- Carries a vacuum gripper under a robot's tool face. z = 0 is that face, z points up into the robot.
- Robot side, ISO 9409-1-50-4-M6: four M6 threads, 8.5 mm deep, on a 50 mm circle at 45, 135, 225 and 315°; centring recess 31.5 H7, 6 mm deep; a 6 mm pin hole on the same circle at 90°. The pin is pressed into this part.
- Gripper side: a flat block, drawn up by four M5 screws on a 60 mm circle at 24, 156, 204 and 336°. Their ends reach 9 mm into this part. The block covers the underside to at least 32 mm from the axis.
- An air valve on the block starts 48 mm from the axis.
- Load: 10 kg hanging, and up to 56 N m from the wrist.
- 2,000 a year; its weight counts against the payload.

Two screw patterns have to pass each other in one short body. The M6 screws go up into the robot first and are then covered, so their heads must be sunk. I give them 9 mm of metal under the head and 9 mm of counterbore, which makes the body 18 mm high. An M6 x 16 screw then bites 7 mm, inside the robot's 8.5 mm thread.

The M5 threads enter from below, 10.5 mm deep, and keep about 3 mm of metal to the counterbores. A diameter of 70 mm leaves 2.5 mm outside them and stays well clear of the valve.

A 4 mm high spigot, 31.46 mm across, centres the part in the recess, and the pressed pin sets its angle. Aluminium keeps it light. The shape is round, so it is turned from bar, drilled from both sides and anodised.

The part in FreeCAD (millimetres):

```python
"""Gripper adapter. Its upper face, on z = 0, mates with ISO 9409-1-50-4-M6."""

import FreeCAD as App
import Part
from FreeCAD import Vector
from math import cos, radians, sin

TAP_DRILL = {3: 2.5, 4: 3.3, 5: 4.2, 6: 5, 8: 6.8, 10: 8.5, 16: 14}
CLEARANCE = {3: 3.4, 4: 4.5, 5: 5.5, 6: 6.6, 8: 9, 10: 11}
LEAD_IN = 0.5
SLIP = 0.02
PIN_GRIP = 0.03
ISO_RECESS = 31.5
ISO_BOLTS = 25
ISO_PIN = 6
ADAPTER_R, ADAPTER_H, ADAPTER_BOLTS, ADAPTER_SEAT = 35, 18, 30, 9
GRIPPER_BOLTS = (24, 156, 204, 336)
DOWN = Vector(0, 0, -1)
FLIP = App.Rotation(Vector(1, 0, 0), 180)


def polar(r, angle, z=0):
    return Vector(r * cos(radians(angle)), r * sin(radians(angle)), z)


def section_of(*points):
    """Half a section about z, from (r, z) points; a third number chamfers that corner."""
    outline = []
    for before, point, after in zip(points[-1:] + points[:-1], points, points[1:] + points[:1]):
        here = Vector(point[0], 0, point[1])
        if len(point) > 2:
            for other in (before, after):
                along = Vector(other[0], 0, other[1]) - here
                along.normalize()
                outline.append(here + along * point[2])
        else:
            outline.append(here)
    return Part.Face(Part.makePolygon(outline + outline[:1]))


def tapped(m, thread, hole):
    """What a blind tapped hole removes below z = 0."""
    tool = Part.makeCylinder(m / 2, thread, Vector(0, 0, 0), DOWN)
    drill = Part.makeCylinder(TAP_DRILL[m] / 2, hole, Vector(0, 0, 0), DOWN)
    return tool.fuse(drill).removeSplitter()


adapter = section_of(
    (0, -ADAPTER_H),
    (ADAPTER_R, -ADAPTER_H, LEAD_IN),
    (ADAPTER_R, 0, 1),
    (ISO_RECESS / 2 - SLIP, 0),
    (ISO_RECESS / 2 - SLIP, 4, LEAD_IN),
    (0, 4),
).revolve(Vector(0, 0, 0), Vector(0, 0, 1), 360)

for angle in (45, 135, 225, 315):
    seat = polar(ISO_BOLTS, angle, -ADAPTER_H)
    adapter = adapter.cut(Part.makeCylinder(CLEARANCE[6] / 2, ADAPTER_H + 1, seat))
    adapter = adapter.cut(Part.makeCylinder(5.5, ADAPTER_H - ADAPTER_SEAT, seat))

adapter = adapter.cut(Part.makeCylinder((ISO_PIN - PIN_GRIP) / 2, ISO_PIN, Vector(0, ISO_BOLTS, 0), DOWN))

gripper_hole = tapped(5, 10.5, 13)
for a in GRIPPER_BOLTS:
    place = App.Placement(polar(ADAPTER_BOLTS, a, -ADAPTER_H), FLIP)
    adapter = adapter.cut(gripper_hole.transformed(place.toMatrix()))

result = adapter.removeSplitter()
Part.show(result)
```
